The floor tray of a pool cleaner closes its underside and ties two side frames together. Measured from the machine's centre at pool-floor level (x along travel, y across), the frames' inner faces stand at y ±148, with sockets 9.3 mm wide and 13 mm deep at x ±78, height 34, and x ±148, height 99, each entered by a 4.2 mm screw from outside; rollers 84 mm across turn at x ±150, height 42. A 3.5 kg motor unit screws down at x ±60, y −59 and 53, with its seats at height 32 and ribs and bosses down to height 23, and a filter bucket rests at x ±67, height 60, sending spouts of 16 by 100 mm down to height 18.2 at (90.5, ±62) and (−90.5, 0). The pump draws at 3 kPa from between the two bucket supports, and rubber flaps on 4 mm studs must drain that room when the cleaner is lifted; 30,000 are needed a year.

The tray has to be floor, cross-tie and part of the suction room at once, which suits one ABS injection moulding. The floor is 4 mm thick with its underside at height 14. Its ends rise and arch over the rollers, about 3.5 mm clear of them.

Two bulkheads, 2.8 mm thick at the floor, 1.9 mm at the top and up to height 60, carry the bucket and close the suction room beneath it. Four posts hold the motor unit at height 32. Raised rims round the three intakes locate the spouts.

Pegs on the side cheeks enter the frames' sockets, so the pegs take the shear and the screws only pull. A slide on each side of the mould forms cheek, pegs and pilot holes.

Each drain is a pair of holes with a 3 mm bar between them, which supports the flap against suction. Two low ribs at x ±40 stand 3.5 mm above the floor and stop 10 mm short of the cheeks at both ends: from cheek to cheek, each would keep about 25 ml of water from the drains. Slots outside the bulkheads flood and drain the two ends without opening the suction room.

The model, in build123d:

```python
"""Pan."""

import math
from build123d import *

THICK, WALL, THIN, DRAFT = 4, 3, 2.5, 0.6
ROOT_R = 0.8  # at the roots of the ribs and bulkheads; the cheeks' roots have 1, those of posts and pegs none
PILOT = 3.3
BOSS = 9
LEAD_IN = 0.5
FRAME_Z = 148
PAN_SCREWS = [(78, 34), (148, 99)]
PEG_Z = 161
FLOOR_H = 18
PAN = [(100, FLOOR_H, 1.8), (100.5, 63, 40), (129.5, 92, 40), (174.5, 92)]  # 3.5 clear of the rollers' ribs
INTAKE_X, INTAKE_W, INTAKE_L = 90.5, 12, 96
INTAKES = [(1, -62), (1, 62), (-1, 0)]  # end, y
DRAINS, DRAIN_W, DRAIN_L = (-70, 70), 30, 50
STUD_D = 4
BULKHEAD_X, WEEPS = 67.3, (-96, -32, 32, 96)
UNIT_FOOT = 36
UNIT_FLANGE = THICK
UNIT_FEET = [(side * 60, y) for side in (-1, 1) for y in (-59, 53)]
BUCKET_FOOT = 60


def tan(degrees):
    return math.tan(math.radians(degrees))


def mirrored(points):
    """The points on the other side of x = 0, in the order that continues an outline."""
    return [(-p[0], *p[1:]) for p in reversed(points) if p[0]]


def both_sides(points):
    return [*points, *mirrored(points)]


def box(x0, x1, y0, y1, radius=0):
    return [(x0, y0, radius), (x1, y0, radius), (x1, y1, radius), (x0, y1, radius)]


def moved_in(points, inset, closed=True):
    """Corners moved to the left of their way, which is inward on an anticlockwise outline."""
    spots, out = [Vector(p[0], p[1]) for p in points], []
    for k, spot in enumerate(spots):
        ways = [(b - a).normalized() for a, b, real in ((spots[k - 1], spot, k > 0), (spot, spots[(k + 1) % len(spots)], k < len(spots) - 1)) if closed or real]
        left = [Vector(-way.Y, way.X) for way in ways]
        out.append(spot + (left[0] + left[-1]) * (inset / (1 + left[0].dot(left[-1]))))
    return out


def outline(points, plane=Plane.XY, inset=0):
    """A sketch through corners (x, y, corner radius), drawn in by inset."""
    if sum(a[0] * b[1] - b[0] * a[1] for a, b in zip(points, points[1:] + points[:1])) < 0:
        points = points[::-1]
    spots, corners = moved_in(points, inset), []
    for k, spot in enumerate(spots):
        come, go = (spot - spots[k - 1]).normalized(), (spots[(k + 1) % len(spots)] - spot).normalized()
        turn = math.atan2(come.cross(go).Z, come.dot(go))
        radius = max(points[k][2] - inset * math.copysign(1, turn), 0.3) if points[k][2:] and points[k][2] else 0
        back = radius * math.tan(abs(turn) / 2)
        corners.append((spot - come * back, come, spot + go * back))
    edges = []
    for (start, come, end), following in zip(corners, corners[1:] + corners[:1]):
        if start != end:
            edges.append(Edge.make_tangent_arc(start, come, end))
        edges.append(Edge.make_line(end, following[0]))
    return plane * Face(Wire(edges))


def drafted(sketch, z0, z1, draft=DRAFT, inset=0, plane=Plane.XY):
    """An extrusion from z0 that narrows toward z1; sketch is a list of corners, or gives a face for an inset."""
    face = sketch if callable(sketch) else lambda by: outline(sketch, inset=by)
    return Solid.make_loft([plane.offset(z) * face(inset + abs(z - z0) * tan(draft)).outer_wire() for z in (z0, z1)], ruled=True)


def turned(points):
    return Solid.revolve(outline(points, Plane.XZ), 360, Axis.Z)


def post(diameter, z0, z1, draft=DRAFT):
    """A boss or core pin that has its diameter at z0 and narrows toward z1."""
    return turned([(0, z0), (diameter / 2, z0), (diameter / 2 - abs(z1 - z0) * tan(draft), z1), (0, z1)])


def pilot(diameter, mouth, end):
    """A cored hole for a thread-forming screw, with its lead-in."""
    lead = math.copysign(LEAD_IN, end - mouth)
    return turned([(0, mouth), (diameter / 2 + LEAD_IN, mouth), (diameter / 2, mouth + lead), (diameter / 2 - abs(end - mouth) * tan(0.55), end), (0, end)])


def peg():
    """Stands out from the pan's cheek, finds its socket in the side frame, and takes a screw from outside."""
    r = BOSS / 2
    return turned([(0, FRAME_Z - 1), (r, FRAME_Z - 1), (r - 0.15, PEG_Z - LEAD_IN), (r - 0.15 - LEAD_IN, PEG_Z), (0, PEG_Z)])


def peg_pilot():
    return pilot(PILOT + 0.1, PEG_Z, FRAME_Z - 1)


def rib(a, b, z0, z1, thickness=2):
    way = Vector(*b) - Vector(*a)
    return drafted(box(0, way.length, -thickness / 2, thickness / 2), z0, z1, plane=Plane(origin=(*a, 0), x_dir=way, z_dir=(0, 0, 1)))


def across(points, plane, half, inset=0):
    """A profile on the plane, extruded to both sides of it."""
    return Solid.extrude(outline(points, plane.offset(-half), inset), plane.z_dir * 2 * half)


def cut(shape):
    add(shape, mode=Mode.SUBTRACT)


def corners(shape, way):
    """The sharp outside (way 1) or inside (-1) edges of a shape."""
    sides = {}
    for face in shape.faces():
        for edge in face.edges():
            sides.setdefault(edge, []).append((face.normal_at(edge @ 0.5), edge % 0.5))
    return ShapeList(edge for edge, two in sides.items() if len(two) == 2 and way * two[0][0].cross(two[1][0]).dot(two[0][1]) > 0.5)


def over_pan(depth):
    """All above the pan's inner face, moved down by depth."""
    return across(both_sides([*PAN[:-1], (230, PAN[-1][1]), (230, 200)]), Plane.XZ, 200, -depth)


def intake(end, y, out=0):
    return box(end * INTAKE_X - INTAKE_W / 2 - out, end * INTAKE_X + INTAKE_W / 2 + out, y - INTAKE_L / 2 - out, y + INTAKE_L / 2 + out, 3 + out)


def studs(width, length):
    """Where a flap's two studs lie, from the middle of the opening that it shuts."""
    return [(-width / 2 - 1.5, side * (length / 2 + 8)) for side in (-1, 1)]


cheek = both_sides([(150, 0), (160, 60), (160, 106, 4), (128, 106, 8), (93, 71, 20), (92.5, 43, 3), (76, 41, 6)])
with BuildPart() as pan:
    add((over_pan(THICK) - over_pan(0)) & across(box(-PAN[-1][0], PAN[-1][0], 0, 200), Plane.XZ, FRAME_Z))
    add((across(cheek, Plane.XZ, FRAME_Z) & over_pan(1)) - drafted(box(-200, 200, WALL - FRAME_Z - 0.2, FRAME_Z - WALL + 0.2), 110, 0))
    fillet([e for e in corners(pan.part, -1) if e.bounding_box().size.Y < 2], 1)
    for side in (-1, 1):
        add(rib((side * 40, 14 - FRAME_Z), (side * 40, FRAME_Z - 14), FLOOR_H - 1, FLOOR_H + 3.5, 2.3))  # stops 10 short of the cheeks, so that the water behind it reaches the drains
        add(rib((side * BULKHEAD_X, 0.1 - FRAME_Z), (side * BULKHEAD_X, FRAME_Z - 0.1), FLOOR_H - 1, BUCKET_FOOT, 2.8))  # carries the bucket, and closes the suction room under it
    fillet([e for e in corners(pan.part, -1) if e.length > FRAME_Z or abs(e.center().Z - FLOOR_H) < 0.1], ROOT_R)  # also round the low ribs' ends
    for end, y in INTAKES:  # seats for the bucket's spouts
        add((drafted(intake(end, y, THIN + 2.6), 10, FLOOR_H + 4) & over_pan(1)) - drafted(intake(end, y, THIN + 0.3), FLOOR_H, FLOOR_H + 5, -8))
    with Locations(*UNIT_FEET):
        add(post(BOSS + 0.35, FLOOR_H - 1, UNIT_FOOT - UNIT_FLANGE))
        cut(pilot(PILOT, UNIT_FOOT - UNIT_FLANGE, FLOOR_H))
    for end, y in INTAKES:
        cut(drafted(intake(end, y), FLOOR_H + 0.01, FLOOR_H - THICK - 1))
    cut([drafted(box(*sorted((side * 71.5, side * 76)), y - 22, y + 22, 2), FLOOR_H + 1, 10) for side in (-1, 1) for y in WEEPS])  # flood and drain the two ends
    for y in DRAINS:
        for y0, y1 in ((y - DRAIN_L / 2, y - 1.5), (y + 1.5, y + DRAIN_L / 2)):
            cut(drafted(box(-DRAIN_W / 2, DRAIN_W / 2, y0, y1, 3), FLOOR_H + 1, 10))
        with Locations(*[(a, y + b, FLOOR_H) for a, b in studs(DRAIN_W, DRAIN_L)]):
            Hole(STUD_D / 2, 5)
    with Locations(*[Pos(x, 0, h) * Rot(side * 90, 0, 0) for x, h in both_sides(PAN_SCREWS) for side in (-1, 1)]):
        add(peg())
        cut(peg_pilot())

result = pan.part
```
